A rover's battery hangs between two side rails, and this part holds it. The battery weighs 8.5 kg and measures 175 mm across, 166 mm fore and aft, and 125 mm high.

Datum: z = 0 at the rails' undersides, y = 0 at the front face of the deck's flange, x = 0 in the middle. The rails are 20 mm wide, centred at x = ±99, with slots underneath for M5 nuts. The battery stands at z = 0, from y = 8.5 to 174.5. Foam pads 2 mm thick guide it at front and back.

The deck's flange, 2 mm thick and 166 mm wide, ends at z = 71 and needs something to stand on; it brings up to 390 N. A webbing strap, 25 × 1 mm, passes under the battery to lift it out and must not be pinched.

Keep within 20 mm below the rails, for floor clearance, and ahead of a plate at y = 181. Quantity: 60 a year.

The battery needs a floor and two end walls; the rails already stand at its sides. That makes a U of 3 mm 5052-H32, laser-cut and bent, with 170 mm between the walls: the battery plus a pad at each end.

The floor is 212 mm wide and reaches under both rails, where six M5 screws hold it. The walls are 166 mm wide, to pass between the rails, and 74 mm high. The front wall's top turns forward into a 13 mm ledge at z = 71, under the deck's flange.

The deck's load comes down the front wall, ahead of all the screws (y = 27, 87 and 147), so the front pair carries it. Each front screw takes 195 × (1/3 + 86 / 120) + 41.5 / 3 = 219 N, battery included. It reaches the screw across 16 mm of plain floor, on a strip 29 mm wide: 219 × 16 / (29 × 3² / 6) = 81 N/mm². The floor also bends lengthwise ahead of the screws: 390 × 26 / (166 × 3² / 6) = 41 N/mm². Even added, these 122 N/mm² stay under the yield strength of 5052-H32, about 160 N/mm².

For the strap, a 30 mm wide slot is cut through each floor bend, and a groove 1.2 mm deep is milled between them. The 1 mm webbing lies below the floor's surface, so the battery stands on metal and the strap slides free.

CAD program (CadQuery, mm):

```python
"""Battery cradle.

The origin is at the middle of the front wall's outer face, level with the floor's underside: at y = 3.5, z = -3 from the brief's datum.
BAY_Y, CRADLE_Y and CRADLE_SCREW_Y run from the rover's axle, 48 ahead of that datum.
"""

import cadquery as cq

MEDIUM = 3
CORNER_R = 5
M5_CLEAR = 5.5
LONG_X = 99
BAY_Y = 48  # outer face of the deck's flange
WALL_W = 166
BATTERY_L = 166
PAD_GAP = 2
STRAP_SLOT_W, STRAP_SLOT_REACH, STRAP_GROOVE = 30, 16, 1.2  # a slot in each floor bend, and a groove in the floor between them
CRADLE_T, CRADLE_BEND_R = MEDIUM, 3
CRADLE_Y = BAY_Y + CRADLE_BEND_R + 0.5
CRADLE_W, CRADLE_L, CRADLE_H, LEDGE_L = 212, BATTERY_L + 2 * (PAD_GAP + CRADLE_T), 74, 13
CRADLE_SCREW_Y = (75, 135, 195)


def bent_strip():
    """The ledge, front wall, floor and back wall, bent from one strip."""
    t, l, h = CRADLE_T, CRADLE_L, CRADLE_H
    inner = [(0, h - t), (t, t), (l - t, t)]
    outer = [(t, h), (0, 0), (l, 0)]

    def at(corners):
        return lambda e: any(abs(e.Center().y - y) < 0.01 and abs(e.Center().z - z) < 0.01 for y, z in corners)

    return (
        cq.Workplane("YZ")
        .workplane(offset=-WALL_W / 2)
        .polyline([
            (-LEDGE_L, h), (t, h), (t, t), (l - t, t), (l - t, h),
            (l, h), (l, 0), (0, 0), (0, h - t), (-LEDGE_L, h - t),
        ])
        .close()
        .extrude(WALL_W)
        .edges("|X").filter(at(inner)).fillet(CRADLE_BEND_R)
        .edges("|X").filter(at(outer)).fillet(CRADLE_BEND_R + t)
    )


def cradle_floor():
    # y runs from the outer face of the front wall
    return (
        cq.Workplane("XY", origin=(0, CRADLE_L / 2, 0))
        .box(CRADLE_W, CRADLE_L - 2 * (CRADLE_BEND_R + 2 * CRADLE_T), CRADLE_T, centered=(True, True, False))
        .edges("|Z").fillet(CORNER_R)
        .faces(">Z").workplane(origin=(0, 0, 0))
        .pushPoints([(x, y - CRADLE_Y) for x in (-LONG_X, LONG_X) for y in CRADLE_SCREW_Y])
        .hole(M5_CLEAR)
    )


def strap_slots():
    # The strap's way through the two floor bends
    along = (
        cq.Workplane("XY")
        .box(STRAP_SLOT_W, CRADLE_L, 2 * STRAP_SLOT_REACH, centered=(True, False, True))
        .edges("|Y").fillet(CORNER_R)
    )
    upright = (
        cq.Workplane("XY")
        .pushPoints([(0, 0), (0, CRADLE_L)])
        .rect(STRAP_SLOT_W, 2 * STRAP_SLOT_REACH)
        .extrude(CRADLE_H)
        .edges("|Z").fillet(CORNER_R)
    )
    return along.intersect(upright)


groove = cq.Workplane("XY", origin=(0, 0, CRADLE_T - STRAP_GROOVE)).box(
    STRAP_SLOT_W, CRADLE_L, STRAP_GROOVE, centered=(True, False, False)
)

result = cradle_floor().union(bent_strip()).cut(strap_slots()).cut(groove)
```
